The vertical axis of our gantry runs on 3 mm balls inside an aluminium channel 245 long, and aluminium won't stand the ball contact. Design the hard track that goes into each wall: two a machine, 600 a year. The wall is 10 thick and can give up to 4 of depth and 8 of height. The track's face lies flush with the wall, and the ball centres run 0.5 in front of it. Balls leave and re-enter the track only at the carriage, but the carriage is slid in from the end of the channel with its balls in place. Expect 60 N on the worst ball, pushing from either side at about 45°. Our grinder can do flats but not this groove, so that pass will go outside.

This is a strip of 100Cr6, milled from flat bar, hardened, then ground on its back so it beds flat. It is 3 mm thick and 6.2 mm wide at the back. The flanks slope 14° and narrow the face to 5.0 mm, so the wall's lips can be pressed down over them to hold it.

The groove is a pointed arch of 1.56 mm radius, 0.52 of the ball. The ball touches both flanks at 45° and can carry load from either side. At 60 N I estimate under 2,000 MPa, which hardened bearing steel takes easily. The groove is 1 mm deep and leaves 2 mm of steel beneath. It gets its final form outside, once the strip is fixed in the wall.

A 2 mm ramp at each end eases the balls in when the carriage is fitted. The strip is 0.37 mm short at each end, because hardening can lengthen it.

CAD program (CadQuery, mm):

```python
"""Short raceway, for a seat that runs along y from 0 to 245, the channel's length. Its face, flush with the wall, lies on z = 0; its groove looks up, out of the wall."""

import math
import cadquery as cq

RIGHT = (1, 0, 0)
SHORT_STROKE = 100
END_ROOM = 72.5  # from the body's end to the middle of the carriage on its buffer, which can give 5 before anything else meets
SHORT = SHORT_STROKE + 2 * END_ROOM
BALL_D = 3
BALL_X = 16.5
ARCH_R, ARCH_CONTACT, GROOVE_PLAY = 0.52 * BALL_D, 45, 0.003  # pointed arch: 60 N on a ball, the most here, press with about 1700 MPa
RACE_W, RACE_T, RACE_LAND, RACE_FLANK = 6.2, 3, 0.6, 14
RACE_FACE = RACE_W - 2 * (RACE_T - RACE_LAND) * math.tan(math.radians(RACE_FLANK))
RACE_ROOM = 0.0015  # of its length at each end, for what hardening adds
RAMP_D, RAMP_L, RAMP_DIP = 3.175, 2, 0.2  # eases the balls into each end of a groove
SLIDER_W = 32


def across(y):
    """A workplane across a module, with x and z as its axes. Its normal points to -y."""
    return cq.Workplane("XZ", origin=(0, y, 0))


def mirrored(half):
    """A whole outline from its right half, which runs upward."""
    return [*half, *[(-x, z) for x, z in reversed(half)]]


def race_section(plane):
    return plane.polyline(mirrored([(RACE_W / 2, -RACE_T), (RACE_W / 2, RACE_LAND - RACE_T), (RACE_FACE / 2, 0)])).close()


BALL_RISE, ARCH_SHIFT = BALL_X - SLIDER_W / 2, ARCH_R - BALL_D / 2 - GROOVE_PLAY  # the balls' middle over a raceway's face; each flank's centre beyond it
ARCH_X = ARCH_SHIFT * math.cos(math.radians(ARCH_CONTACT))  # each flank's centre, to the other side of the middle
ARCH_Z = BALL_RISE + ARCH_SHIFT * math.sin(math.radians(ARCH_CONTACT))


def arch_section(plane):
    """The pointed arch, closed by its mirror image above."""
    point = math.sqrt(ARCH_R**2 - ARCH_X**2)
    return (
        plane.moveTo(0, ARCH_Z - point)
        .threePointArc((ARCH_R - ARCH_X, ARCH_Z), (0, ARCH_Z + point))
        .threePointArc((ARCH_X - ARCH_R, ARCH_Z), (0, ARCH_Z - point))
        .close()
    )


def race_ramps(length):
    """The middle line of the ramp at each end of a groove, from outside to where it has left the flanks."""
    ends = ((RACE_ROOM * length, 1), ((1 - RACE_ROOM) * length, -1))
    slope = (RAMP_DIP + (RAMP_D - BALL_D) / 2 / math.sin(math.radians(ARCH_CONTACT))) / RAMP_L
    return [[cq.Vector(0, y + way * run, BALL_RISE - RAMP_DIP + slope * run) for run in (-RAMP_L, 3 * RAMP_L)] for y, way in ends]


length = SHORT

race = race_section(across(RACE_ROOM * length)).extrude((2 * RACE_ROOM - 1) * length)
race = race.cut(arch_section(across(0)).extrude(-length))
for start, end in race_ramps(length):
    ramp = cq.Workplane(cq.Plane(origin=start, xDir=RIGHT, normal=end - start))
    race = race.cut(ramp.circle(RAMP_D / 2).extrude((end - start).Length))

result = race
```
